Two leads and a hose leave a helmet at the back of the head, and the leads must unplug there. Your part holds their ends. The helmet is a 1.2 mm stainless 304 cap. At this level its outside is an upright ellipse, 87 mm half breadth and 100 mm half length. Take the rearmost point as datum.

To be held, pointing down: two M8 x 1 panel sockets, with nuts 13 mm across flats and plugs 10 mm across, and one 6 mm hose in a grommet that snaps into a 9 mm hole in 3 mm sheet. Keep within 35 mm of the datum to the rear. A snagged lead may pull down with 30 N. One is needed, and it will be polished.

A flat shelf is enough. The grommet fixes the sheet at 3 mm, and 304 welds to the cap. The part is laser-cut with no bends, and its front edge is cut to the cap's curve so that the weld gap stays even.

The three holes lie in a row 12 mm behind the datum: the hose in the middle, the sockets 16 mm to each side in 8.2 mm holes. A nut's corner reaches 7.5 mm and the grommet's lip 6 mm, which leaves 2.5 mm between them.

The shelf is 50 mm wide and ends 22 mm behind the datum, with 4 mm corners. A 30 N snag at up to 16 mm from the weld gives 30 x 16/75, about 6 MPa. Two tabs, 3 mm wide and 1.5 mm long, locate it in holes in the cap and disappear under the weld.

The model, in CadQuery:

```python
"""Nape bracket.

The origin is the middle of the hose's hole, on the shelf's underside, 12 behind the datum; y runs to the rear and z up.
CROWN_Y and NAPE_BRACKET_Y are in the helmet's own coordinates and only serve to find the cap's curve.
"""

import math

import cadquery as cq

CROWN_Y = -3  # centre of the dome, level with the shelf's underside
SHELL = (87, 100, 92)  # half breadth, half length, height above the centre
NAPE_BRACKET, NAPE_BRACKET_Y, NAPE_BRACKET_CORNER, NAPE_SOCKET_X, NAPE_SOCKET_HOLE = (50, 20), 109, 4, 16, 8.2
GROMMET_HOLE = 9
PLATE_T = 3
WELD_GAP = 0.02
TAB_W = 3
TAB_L = 1.5
NAPE_TABS = (-16, 16)


def foot_on_shell(x, z=0):
    """The point at which the bracket, run forward at x, butts on the shell at height z."""
    a, b, c = SHELL
    shell_y = CROWN_Y + b * math.sqrt(1 - (x / a) ** 2 - (z / c) ** 2)
    return x, shell_y - NAPE_BRACKET_Y + WELD_GAP


NAPE_BRACKET_HOLES = [(-NAPE_SOCKET_X, 0, NAPE_SOCKET_HOLE), (0, 0, GROMMET_HOLE), (NAPE_SOCKET_X, 0, NAPE_SOCKET_HOLE)]  # igniter, gas hose, microphone

x, y = (size / 2 for size in NAPE_BRACKET)

# Where the tabs enter the shell
tabs = (
    cq.Workplane("XY")
    .pushPoints([foot_on_shell(tab_x, PLATE_T / 2) for tab_x in NAPE_TABS])
    .rect(TAB_W, 2 * TAB_L)
    .extrude(PLATE_T)
)

part = (
    cq.Workplane("XY")
    .moveTo(*foot_on_shell(-x))
    .lineTo(-x, y)
    .lineTo(x, y)
    .lineTo(*foot_on_shell(x))
    .threePointArc(foot_on_shell(0), foot_on_shell(-x))
    .close()
    .extrude(PLATE_T)
    .edges("|Z and >Y")
    .fillet(NAPE_BRACKET_CORNER)
    .union(tabs)
)

for hole_x, hole_y, d in NAPE_BRACKET_HOLES:
    part = part.faces(">Z").workplane(origin=(0, 0, PLATE_T)).moveTo(hole_x, hole_y).hole(d)

result = part
```
